The electronics of our underwater vehicle live in a round housing, closed by a cap at each end. Design the tube for 350 m (3.5 MPa).

It is 130 mm across outside, to suit its seat and clips, and 239 mm long between the caps' flanges. Each cap enters 26 mm. It is 119.4 mm across for the first 10 mm, then 117.9 with two O-rings made for a 118 mm bore, 15.5 and 21.5 mm in. Four M4 threads in each cap lie 6 mm in, at 45° to the level, and take screws from outside.

Round boards of 108 mm slide in from the rear and stop over 100 mm short of the front end. A converter on the front cap needs 90 mm of clear width. It is earthed by an M4 screw inside, within reach of the front end. Salt water outside. Twelve a year.

Outside pressure could crush the tube before it yields, so I check both. It is 6061-T6 with 6 mm of wall at the seals and 7 mm between. The stress is 3.5 x 65 / 6 = 38 MPa. A long tube of 6 mm would collapse at 69,000 / 3.64 x (6 / 62)³ = 17 MPa, nearly five times the load.

It is turned from both ends and hard anodised. That coat insulates, so the earth thread and a 9 mm spot round its mouth are masked and stay bare. The seal bores are 118 mm. The screw holes pierce a slightly wider mouth, 119.5 mm, and a cone leads from there into the bore, so the O-rings pass the holes untouched. The holes are 4.5 mm and lie outside the seals.

Near the front an inner rib, 12 mm thick, leaves a 98 mm opening, wide enough for the converter. It holds the blind M4 earth thread, so the pressure wall is not drilled, and a hex key reaches it from the front. The boards stop short of it.

CAD program (FreeCAD, mm):

```python
"""Housing tube. z runs to the rear from the front cap's outer face, so the tube's front end lies at z = 8; y is up."""

import math
import FreeCAD as App
import Part
from FreeCAD import Vector

POD_L = 255
POD_R = 65
POD_BORE_R = 59
POD_FLANGE = 8
POD_SPIGOT = 26
POD_SCREW = 6
POD_MOUTH_R, POD_MOUTH = 59.75, 18  # the screws pierce a wider mouth, which the O-rings pass untouched
RIB_R, RIB, TUBE_EARTH = 49, (42, 54), (-53.5, 0)  # the rib in the tube that carries its earth screw
PITCH = {2.5: 0.45, 3: 0.5, 4: 0.7, 5: 0.8, 6: 1, 8: 1.25, 10: 1}
UP = Vector(0, 0, 1)


def polar(r, degrees):
    return r * math.cos(math.radians(degrees)), r * math.sin(math.radians(degrees))


def revolved(corners):
    """A round piece from its half section (radius, z), revolved about z."""
    points = [Vector(r, 0, z) for r, z in corners]
    face = Part.Face(Part.makePolygon(points + points[:1]))
    solid = face.revolve(Vector(0, 0, 0), UP, 360)
    if solid.Volume < 0:
        solid.reverse()
    return solid


def drilled(at, along, d, depth, thread=0):
    """The cutter for a drilled or tapped hole, ending in the drill's point; thread: its length."""
    r = d / 2
    core = r - PITCH[d] / 2 if thread else r
    step = [(r, thread), (core, thread)] if thread else []
    cutter = revolved([(0, 0), (r, 0), *step, (core, depth), (0, depth + 0.6 * core)])
    cutter.Placement = App.Placement(at, App.Rotation(UP, along))
    return cutter


def tapped(at, along, d, length):
    return drilled(at, along, d, length + 2 * PITCH[d], length)


POD_END = POD_FLANGE + POD_SPIGOT
POD_WAYS = [Vector(*polar(-1, 45 + 90 * k), 0) for k in range(4)]
TUBE_END = [(POD_BORE_R, POD_MOUTH + 2.5), (POD_MOUTH_R, POD_MOUTH), (POD_MOUTH_R, POD_FLANGE + 0.5), (POD_MOUTH_R + 0.5, POD_FLANGE),
            (POD_R - 0.5, POD_FLANGE), (POD_R, POD_FLANGE + 0.5)]  # an end of the tube: lead-in, mouth and face
POD_TUBE_SECTION = [*TUBE_END, *[(r, POD_L - z) for r, z in reversed(TUBE_END)], (POD_BORE_R, POD_L - POD_END - 2), (POD_BORE_R - 1, POD_L - POD_END - 3),
                    (POD_BORE_R - 1, RIB[1]), (RIB_R, RIB[1]), (RIB_R, RIB[0]), (POD_BORE_R, RIB[0])]
POD_TUBE_HOLES = [drilled(Vector(-POD_R * way.x, -POD_R * way.y, z), way, 4.5, 7) for z in (POD_FLANGE + POD_SCREW, POD_L - POD_FLANGE - POD_SCREW)
                  for way in POD_WAYS]
TUBE_EARTH_HOLE = tapped(Vector(*TUBE_EARTH, RIB[0]), UP, 4, 8)

tube = revolved(POD_TUBE_SECTION)
for hole in [*POD_TUBE_HOLES, TUBE_EARTH_HOLE]:
    tube = tube.cut(hole)

result = tube
Part.show(result)
```
